Each control surface of the drone has its servo on a removable cover in the lower skin. One design must fit left and right; we need 400 a year.

Datum: the centre of a metal frame's lower face, x along the span, z into the wing. The skin's opening is 75.2 x 85.2 mm (85.2 along y) with 5.6 mm corners. The frame has four M3 threads at x ±32, y ±37.5, and a clear opening of 66 x 65 mm.

The servo lies on its side, its middle 10.2 above the frame's face. Its ears rest against a face at x -2.4, with four screws for plastic, 2.9 mm, at 49.5 x 10 mm. Its arm, 3 mm thick and 8 mm wide, swings up to 25° each way at x -19 to -16 and reaches out through the cover. The shaft lies 10 mm off the middle, ahead or behind by hand.

Peak torque is 5 N m. It faces sun and rain.

Posts, ribs and cover in one piece would need an injection tool that 400 a year hardly repay, so I print it. ASA stands sun and rain. The flat outer face lies on the bed, and all else rises from it without support.

The cover is 74 x 84 x 1.6 mm, 0.6 mm clear in the skin's opening. Two posts, 12 mm thick and 20 mm high, take the servo's ears, with 2.4 mm pilot holes for the screws.

The peak torque pulls and pushes the posts with 5 N m / 49.5 mm, about 100 N, which would bend so thin a cover. So a rib, 3.6 mm wide and 6 mm high, runs 62 mm along the foot of each post and leads the force towards the corner screws. The ribs just fit the frame's opening.

The arm's slot is 5 mm wide and 48 mm long, centred, so it serves both hands.

The model, in build123d:

```python
"""Servo lid. The brief's datum lies at x = 25 here; y and z are the same."""

from build123d import *

def corners(a, b):
    return [(i * a / 2, j * b / 2) for i in (1, -1) for j in (1, -1)]


CLEAR = {3: 3.4, 4: 4.5, 5: 5.5, 6: 6.6, 8: 9}  # clearance holes, ISO 273
BALL_W = 6
SERVO = (40.4, 20, 26.7, 10)
SERVO_HOLES = corners(49.5, 10)
SERVO_X = 22.6
LID = (74, 84, 1.6)
LID_X = 25
LID_SCREWS = corners(64, 75)
LID_RIB, LID_RIB_Y = (62, 3.6, 6), 30  # two ribs lead the servo's torque from its posts to the screws


def block(x, y, z, mode=Mode.ADD):
    """A box between the given limits."""
    with Locations((sum(x) / 2, sum(y) / 2, sum(z) / 2)):
        return Box(abs(x[1] - x[0]), abs(y[1] - y[0]), abs(z[1] - z[0]), mode=mode)


def pin(start, way, d, length, mode=Mode.ADD):
    """A cylinder from a point along a direction."""
    with Locations(Plane(start, z_dir=way).location):
        return Cylinder(d / 2, length, align=(Align.CENTER, Align.CENTER, Align.MIN), mode=mode)


def drill(start, way, d, depth):
    return pin(start, way, d, depth, Mode.SUBTRACT)


def holes(places, d):
    with Locations(*places):
        Circle(d / 2, mode=Mode.SUBTRACT)


X = Vector(1, 0, 0)

with BuildPart() as lid:
    with BuildSketch(), Locations((LID_X, 0)):
        RectangleRounded(*LID[:2], 5)
        holes(LID_SCREWS, CLEAR[3])
    extrude(amount=-LID[2])
    block((BALL_W - 1, BALL_W + 4), (-24, 24), (-LID[2], 0), Mode.SUBTRACT)  # the arm's slot, for either hand
    for side in (1, -1):
        block((SERVO_X, SERVO_X + 12), (side * (SERVO[0] / 2 + 0.4), side * LID_RIB_Y), (0, SERVO[1]))
    with BuildSketch(), Locations((LID_X, LID_RIB_Y), (LID_X, -LID_RIB_Y)):
        SlotOverall(*LID_RIB[:2])
    extrude(amount=LID_RIB[2])
    for y, z in SERVO_HOLES:
        drill((SERVO_X, y, z + SERVO[1] / 2 + 0.2), X, 2.4, 12)

result = lid.part
```
